Every digit of a prosthetic hand turns about a short axle at its knuckle. Five per hand make 1,000 a year.

Sizes from the digit's mid-plane, along the axle:
- A fixed bronze wheel, 4 mm wide and centred on that plane, has a 2.53 mm bore. The digit swings through up to 90° about it.
- Two steel lugs of the digit, one on each side, run from 2.05 to 3.65 mm, with 2.51 mm bores. The axle turns with them.
- Nothing may reach beyond 7 mm on either side, where the next finger moves.

The worst load is a heavy bag in one finger: about 640 N across the axle, with the digit at rest. The axle may not work its way out in use, yet a clinic must be able to remove it with hand tools to renew a cord. It runs in grease.

The bores fix the diameter at 2.5 mm, so strength has to come from the steel. The lugs carry the axle at points 5.7 mm apart, with the wheel's 4 mm between them. That gives a moment of 640 N × 0.925 mm = 590 N mm, or 385 MPa in bending. Soft stainless would take a set. I use 420 bar that comes hardened and tempered, turned and then ground, which also gives the bronze a smooth journal.

With 0.01 mm of play in the lugs it is a push fit, and needs no press to come out. Two standard retaining clips hold it. Their grooves are 1.9 mm across and 0.6 mm wide, and start at 3.75 mm, just outside the lugs. They lie away from the bent middle.

The length is 10.5 mm. That leaves 0.9 mm of steel beyond each groove, and the ends stay well inside the 7 mm limit. Small chamfers lead it into the bores.

The model, in FreeCAD:

```python
"""Spindle."""

import FreeCAD as App
import Part
from FreeCAD import Vector

SPINDLE_D, SPINDLE_L, CLIP_X = 2.5, 10.5, 3.75
CLIP_GROOVE = 1.9


def turned(profile):
    """Revolves corners (r, z) about z."""
    points = [Vector(r, 0, z) for r, z in profile]
    face = Part.Face(Part.makePolygon(points + points[:1]))
    return face.revolve(Vector(0, 0, 0), Vector(0, 0, 1), 360)


def spindle_profile():
    r, groove, end = SPINDLE_D / 2, CLIP_GROOVE / 2, SPINDLE_L / 2
    half = [(r, CLIP_X), (groove, CLIP_X), (groove, CLIP_X + 0.6), (r, CLIP_X + 0.6), (r, end - 0.3), (r - 0.2, end), (0, end)]
    return [(a, -z) for a, z in half[::-1]] + half


spindle = turned(spindle_profile())

result = spindle
Part.show(result)
```
